An index plunger locks the lowered arm of a mobile X-ray unit for travel, and this boss carries it in the side of the steel column. From the column's middle plane, the 4 mm wall runs from 36 to 40 mm, and the flat face of the arm's latch lever, 9.5 mm thick, passes at 22.3 mm. The plunger has an M20 x 1.5 thread 22 mm long and a 12 mm pin that comes out 10 mm. Somebody pulling at the parked head puts 1.05 kN across the pin. One goes into each of 200 units a year.

A 4 mm wall would hold fewer than three turns of an M20 x 1.5 thread, so the plunger needs a thicker seat. The boss is a plain ring turned from S235, which welds to the column, and is tapped right through.

Its length of 22 mm takes the plunger's whole thread. Set with its inner end at 23 mm, it clears the lever by 0.7 mm, and 9.3 mm of the pin's stroke goes into the lever's 9.5 mm. The load then acts close to the boss and hardly bends the pin. The outer end stands 5 mm proud of the column, which gives the weld a corner to run round.

The outside is 29.9 mm, to slip into a 30 mm hole, and leaves about 5 mm of steel round the thread.

CAD program (OpenSCAD, mm):

```openscad
// Latch boss, from its inner end, 23 mm from the column's middle plane; Z points out of the column.

$fn = 96;

fit = 0.05;  // comes off the boss's radius, so that it slips into the column's 30 mm hole
latch_boss = [30, 22];
eps = 0.01;

module sleeve(outer, bore, length) {
    difference() {
        cylinder(d = outer, h = length);
        translate([0, 0, -eps])
            cylinder(d = bore, h = length + 2 * eps);
    }
}

sleeve(latch_boss[0] - 2 * fit, 20, latch_boss[1]);
```
